A production machine shows its name, maker and electrical ratings on its front door. This part carries that print.

- It lies flat on the door's painted steel face. The datum is the middle of the plate's place there.
- The door has four M4 threads for it, at 135 mm to each side and 76 mm up and down. The screws have button heads.
- Free area on the door: 308 mm to the left, 247 mm to the right, 105 mm up and 119 mm down. Below that is the lock, which people reach for by hand.
- It carries no load but its own weight.
- Workshop air, oily hands, wiping with a cloth.
- 60 a year, each with its own serial number.

Nothing loads this plate, and the door backs it over its whole area, so thin sheet is enough. I use 1.21 mm aluminium 5052, cut by laser and painted white as a ground for the print. If a cloth or a tool scratches the paint, aluminium doesn't leave rust stains on the door as bare steel would.

The plate is 294 x 176 mm with 2 mm corners, and fits the free area. Its four 4.5 mm holes match the door's threads with 0.5 mm of play, and lie 12 mm in from the edges, which leaves room for the screw heads.

Hands pass the plate on their way to the lock. The front edge is therefore broken by 0.3 mm all round; the back edge lies against the door and stays as cut.

The model, in CadQuery:

```python
"""Nameplate."""

import cadquery as cq

CLEAR = {3: 3.4, 4: 4.5, 5: 5.5, 6: 6.6, 8: 9, 10: 11, 12: 13.5}
EDGE_BREAK = 0.3  # on cut edges that a hand meets
NAMEPLATE_W = 294
NAMEPLATE_H = 176
NAMEPLATE_T = 1.21

plate = (
    cq.Workplane("XY")
    .box(NAMEPLATE_W, NAMEPLATE_H, NAMEPLATE_T, centered=(True, True, False))
    .edges("|Z")
    .fillet(2)
    .faces(">Z")
    .edges()
    .chamfer(EDGE_BREAK)
    .faces(">Z")
    .workplane(origin=(0, 0, 0))
    .rarray(NAMEPLATE_W - 2 * 12, NAMEPLATE_H - 2 * 12, 2, 2)
    .hole(CLEAR[4])
)

result = plate
```
